This rail joins two corner posts of a welded machine base, at the front or rear, at floor or bed level. One design serves all four places.

- Posts: 60.3 mm square steel tube, inner faces 889.35 mm apart; the rail lies flush with them on all sides.
- From the rail's middle, the cabinet's sheet pillars are fastened to its outer face at 351 mm to each side, at half height, with M5 screws. Only the outside can be reached.
- At floor level, castor plates are welded under it. Each castor stands 308 mm from the middle and carries 1.2 kN while the machine is rolled.
- The pillar holes must be true after welding.
- Indoor use; 480 a year.

The posts set the outside size, so I use the same 60.3 mm square tube with a 3 mm wall, sawn to 889.35 mm. The castor load acts 167 mm from the post's centre: 1,200 × 167 = 200 N m. Over a section modulus of 12,100 mm³, with the tube's rounded corners, that is 17 MPa, so the wall has plenty in hand.

A 3 mm wall holds fewer than four M5 threads, and no nut can be held inside a closed tube. Two 7 mm holes at ±351 mm therefore take blind rivet nuts. They are drilled only once the frame is welded, so that weld pull doesn't move them.

Welding closes both ends, so a 3.5 mm hole in the middle of the underside lets hot air out. The castor plates don't cover it there. Paint follows after welding.

CAD program (CadQuery, mm):

```python
"""Door rail."""

import cadquery as cq

TUBE, TUBE_WALL = 60.325, 3
VENT_HOLE = 3.5
RIVET_HOLE = {4: 6, 5: 7}
JAMB_X = 351
FRAME_X = 505
CROSS_LENGTH = 2 * (FRAME_X - TUBE)


def square_tube(size, wall, length):
    inside = size - 2 * wall
    outer = cq.Workplane("XY").box(length, size, size).edges("|X").fillet(1.5 * wall)
    inner = cq.Workplane("XY").box(length, inside, inside).edges("|X").fillet(0.5 * wall)
    return outer.cut(inner)


def lying_tube(size, wall, length):
    vent = cq.Workplane("XY").circle(VENT_HOLE / 2).extrude(-size)
    return square_tube(size, wall, length).cut(vent)


def make_cross_member():
    return lying_tube(TUBE, TUBE_WALL, CROSS_LENGTH)


rivet_holes = (
    cq.Workplane("XZ")
    .pushPoints([(-JAMB_X, 0), (JAMB_X, 0)])
    .circle(RIVET_HOLE[5] / 2)
    .extrude(TUBE)
)

result = make_cross_member().cut(rivet_holes)
```
